A palletizing robot's column stands on this plate, which is bolted to a concrete floor with M20 anchors and must be levelled there; 200 are needed a year. From the column's centre, with y toward the arm, the plate carries a welded 380 × 380 mm box of 5 mm wall, two 50 mm posts at (±124, 365), two 50 mm rubber buffers with M10 studs at (±115, 32) inside the box, and a dust cover's foot on M5 screws at (±60, 322). The arm tips the column toward +y with up to 6 kN m while 10 kN press down, and a 185 kg counterweight can land on the inner buffers at 0.8 m/s. The footing may fill 900 × 900 mm, every kilogram counts for lifting, and fitters handle the upper edges.

The plate has to spread a tipping load and offer threads in exact places. I cut it by laser from 25 mm S235, 800 mm square, and set it 50 mm toward the arm. That puts its front edge at y = 450, where 10 kN hold back 4.5 of the 6 kN m. The remaining 1.5 kN m pull on the three rear anchors, 750 mm from that edge, with 2 kN in all. It also leaves 60 mm of plate in front of the posts.

Eight 22 mm holes lie on a 350 mm pitch; four M20 threads between them take levelling screws. These lift the front edge off the floor, so the gap must be packed with grout before that edge can bear. On the screws alone, at y = 400, 10 kN would hold back only 4 kN m, and the rear anchors would take 2.9 kN. Inside the column a 340 mm window saves about 20 kg. Two tongues, 60 mm wide, reach 85 mm into it and carry the counterweight's buffers. The M5 threads are blind. The outer upper edges and the anchor holes are broken by 0.3 mm for the fitters' hands. The upper edges of the window and its tongues have the same 0.3 mm: the buffers are screwed in there by hand, and a sharp edge could cut it.

The model, in FreeCAD:

```python
"""Base plate. Two tongues in its window carry the counterweight's buffers.

The origin is the middle of the plate's underside; the column's centre lies at y = -50.
"""

import FreeCAD as App
import Part
from FreeCAD import Vector


class Thread:
    def __init__(self, d, pitch, core, clear):
        self.d = d
        self.pitch = pitch
        self.core = core  # tap drill
        self.clear = clear  # clearance hole


M5 = Thread(5, 0.8, 4.2, 5.5)
M10 = Thread(10, 1.5, 8.5, 11)
M20 = Thread(20, 2.5, 17.5, 22)
EDGE_BREAK = 0.3  # on cut edges that a hand meets: milled, or brushed on the cut blank; small pieces are tumbled instead
WEIGHT_BUFFER_X = 115
BELLOWS_Y = (287, 312)
BELLOWS_LIP = (310, 20)
BELLOWS_SCREW_X = 60
BASE, BASE_T, BASE_Y, BASE_WINDOW, BASE_TONGUE = 800, 25, 50, 340, 60
ANCHOR_PITCH = 350
LEVEL_PITCH = 290
WEIGHT_Y = 32
SIDES = (-1, 1)
DOWN = Vector(0, 0, -1)


def on_top(z, points):
    return [Vector(x, y, z) for x, y in points]


def grid(length, width):
    return [(i * length / 2, j * width / 2) for i in SIDES for j in SIDES]


def within(frame, places):
    return [frame + at for at in places]


def rounded_block(length, width, radius, at=(0, 0)):
    corner = Vector(at[0] - length / 2, at[1] - width / 2, 0)
    block = Part.makeBox(length, width, BASE_T, corner)
    uprights = [e for e in block.Edges if e.BoundBox.ZLength > BASE_T / 2]
    return block.makeFillet(radius, uprights)


def drill(shape, places, d, depth):
    return shape.cut([Part.makeCylinder(d / 2, depth, at, DOWN) for at in places])


def tap(shape, places, thread, depth):
    """Blind threads, drilled three pitches deeper."""
    shape = drill(shape, places, thread.d, depth)
    return drill(shape, places, thread.core, depth + 3 * thread.pitch)


def countersink(shape, places, d, depth):
    return shape.cut([Part.makeCone(d / 2, d / 2 - depth, depth, at, DOWN) for at in places])


anchor_holes = [(i * ANCHOR_PITCH, j * ANCHOR_PITCH) for i in (-1, 0, 1) for j in (-1, 0, 1) if i or j]
level_holes = on_top(BASE_T, grid(2 * LEVEL_PITCH, 2 * ANCHOR_PITCH))
weight_buffers = on_top(BASE_T, [(s * WEIGHT_BUFFER_X, WEIGHT_Y) for s in SIDES])
bellows_feet = [(s * BELLOWS_SCREW_X, BELLOWS_Y[1] + BELLOWS_LIP[1] / 2) for s in SIDES]

column = Vector(0, -BASE_Y, 0)
window = rounded_block(BASE_WINDOW, BASE_WINDOW, 40, (0, -BASE_Y))
for s in SIDES:
    tongue_at = (s * (WEIGHT_BUFFER_X + BASE_TONGUE / 2), WEIGHT_Y - BASE_Y)
    window = window.cut(rounded_block(2 * BASE_TONGUE, BASE_TONGUE, 20, tongue_at))
plate = rounded_block(BASE, BASE, 40).cut(window)

top_edges = [e for e in plate.Edges if e.CenterOfMass.z > BASE_T - 0.01]
plate = plate.makeChamfer(EDGE_BREAK, top_edges)  # round the plate, and round the window with its tongues
plate = drill(plate, on_top(BASE_T, anchor_holes), M20.clear, BASE_T)
plate = countersink(plate, on_top(BASE_T, anchor_holes), M20.clear + 2 * EDGE_BREAK, EDGE_BREAK)
plate = drill(plate, level_holes, M20.d, BASE_T)
plate = drill(plate, within(column, weight_buffers), M10.d, BASE_T)
plate = tap(plate, within(column, on_top(BASE_T, bellows_feet)), M5, 12)

result = plate
Part.show(result)
```
